A camera inside a shelf-carrying robot reads a code on the shelf above it. The window keeps dust off the camera.

- It lies on a flat steel ring, 3.4 mm thick, with a 130 mm opening and three M3 threads on a 144 mm circle.
- Around it stands the bore of the lifting disc, 194 mm across. The shelf rests 16.9 mm above the ring, and nothing may touch it.
- The camera and its ring of lamps look straight up through the whole opening.
- It comes out from above, so that a grease hose can reach a bearing below.
- It carries no load, but gets wiped often. 5 to 40 °C.
- 300 a year.

The window must stay clear under frequent wiping and carries nothing, so acrylic suits it better than softer polycarbonate. It is a flat disc, laser cut from 4 mm sheet, which needs no tool and leaves a clean edge.

At 160 mm across it laps the opening by 15 mm all round. That covers the three threads and leaves 6 mm of acrylic outside each hole. It also leaves 17 mm to the disc's bore, enough for fingertips to lift it out.

The holes are 3.8 mm for M3 screws, so the acrylic can grow on the steel without cracking at the holes. With low screw heads the window stands under 6 mm high in a recess of 16.9, well below the shelf.

The part in build123d (millimetres):

```python
"""Camera window."""

import math
from collections import namedtuple
from build123d import *

WINDOW_D = 160
WINDOW_T = 4
WINDOW_PCD = 144
UP, DOWN = (0, 0, 1), (0, 0, -1)
LOW = (Align.CENTER, Align.CENTER, Align.MIN)
PITCH = {3: 0.5, 4: 0.7, 5: 0.8, 6: 1, 8: 1.25, 10: 1.5}
Bore = namedtuple("Bore", "at along d depth kind sink")


def drilled(d, spots, depth, along=DOWN, kind="drill"):
    return [Bore(tuple(at), tuple(along), d, depth, kind, 0) for at in spots]


def bore(holes, blind=False):
    """Cuts the holes into the part that is being built. A blind thread has four pitches of core hole and the drill's point below it."""
    cutters = []
    for h in holes:
        r, mouth = h.d / 2, Plane(h.at, z_dir=h.along)
        cutter = Solid.make_cylinder(r, h.depth + 0.5, mouth.offset(-0.5))
        if h.sink:
            cutter += Solid.make_cone(h.sink / 2, r, h.sink / 2 - r, mouth)
        if blind:
            core, run = (r - PITCH[h.d] / 2, 4 * PITCH[h.d]) if h.kind == "tap" else (r - 0.1, 0.5)
            cutter += Solid.make_cylinder(core, run, mouth.offset(h.depth)) + Solid.make_cone(core, 0, 0.6 * core, mouth.offset(h.depth + run))
        cutters.append(cutter)
    add(cutters, mode=Mode.SUBTRACT)


def polar(r, angle, z=0):
    return (r * math.cos(math.radians(angle)), r * math.sin(math.radians(angle)), z)


def circle(pcd, count, z=0, start=0):
    return [polar(pcd / 2, start + 360 * k / count, z) for k in range(count)]


WINDOW_SCREWS = circle(WINDOW_PCD, 3)

with BuildPart() as window:
    Cylinder(WINDOW_D / 2, WINDOW_T, align=LOW)
    bore(drilled(3.8, WINDOW_SCREWS, WINDOW_T, UP))

result = window.part
```
